A drive wheel throws dust and mop water into the inside of a low carrier. A cover over its tread has to stop this.

Heights and lengths are from the axle at rest:
- Tyre: 176 mm across, 48 wide. It rises by 11.5 mm when the suspension reaches its stop.
- The body's side skin is 1.5 mm steel, with a round-topped wheel arch of 100 mm radius about the axle. Below the axle the arch runs straight down to the skin's edge, 61 mm lower.
- A flat wall closes the wheel's space toward the inside, 55.5 mm in from the skin's inner face.
- The opening in the floor plate reaches 104.5 mm fore and aft.
- A deck support crosses 110 mm above the axle.

The cover must never touch the tyre, even with some dirt on it. The shop makes 600 a year and has no press dies.

One strip can wrap the whole tread, if it is rolled to a half circle between two straight legs. I cut it from 1.5 mm DC01, the same thickness as the skin, so the two weld together without burning through. Flat, it is about 447 mm long and 55.5 wide, which fills the space between skin and inner wall.

The inner radius is 100 mm, so the legs line up with the arch's straight edges. Centred on the axle, it would leave only 100 - 88 - 11.5 = 0.5 mm over the risen tyre. I therefore lift the half circle's centre by 4 mm, which makes it 4.5. The crown then hides behind the skin above the arch, and its outside still passes 4.5 mm under the deck support.

Fore and aft the tyre has 12 mm of room, and the legs stand 3 mm clear of the floor plate. They end level with the skin's lower edge.

CAD program (CadQuery, mm):

```python
"""Wheel guard. Its origin is the half circle's centre, 4 above the axle, on the skin's inner face; y points up, z out of the body."""

import cadquery as cq

WIDTH = 550
SKIRT_Z = 27
SKIN = 1.5
SIDE = WIDTH / 2
WHEEL_D = 176
ARCH_R = 100
GUARD_IN = 218
GUARD_LIFT = 4
AXLE_Z = WHEEL_D / 2
GUARD_Z = AXLE_Z + GUARD_LIFT


def arch(plane, radius, centre=AXLE_Z):
    """An arch about a centre at this height, open to the skirt's lower edge."""
    return (
        cq.Workplane(plane)
        .moveTo(-radius, 0)
        .lineTo(-radius, SKIRT_Z - centre)
        .lineTo(radius, SKIRT_Z - centre)
        .lineTo(radius, 0)
        .threePointArc((0, radius), (-radius, 0))
        .close()
    )


result = (
    arch("XY", ARCH_R + SKIN, GUARD_Z)
    .extrude(-(SIDE - SKIN - GUARD_IN))
    .cut(arch("XY", ARCH_R, GUARD_Z).extrude(SIDE, both=True))
)
```
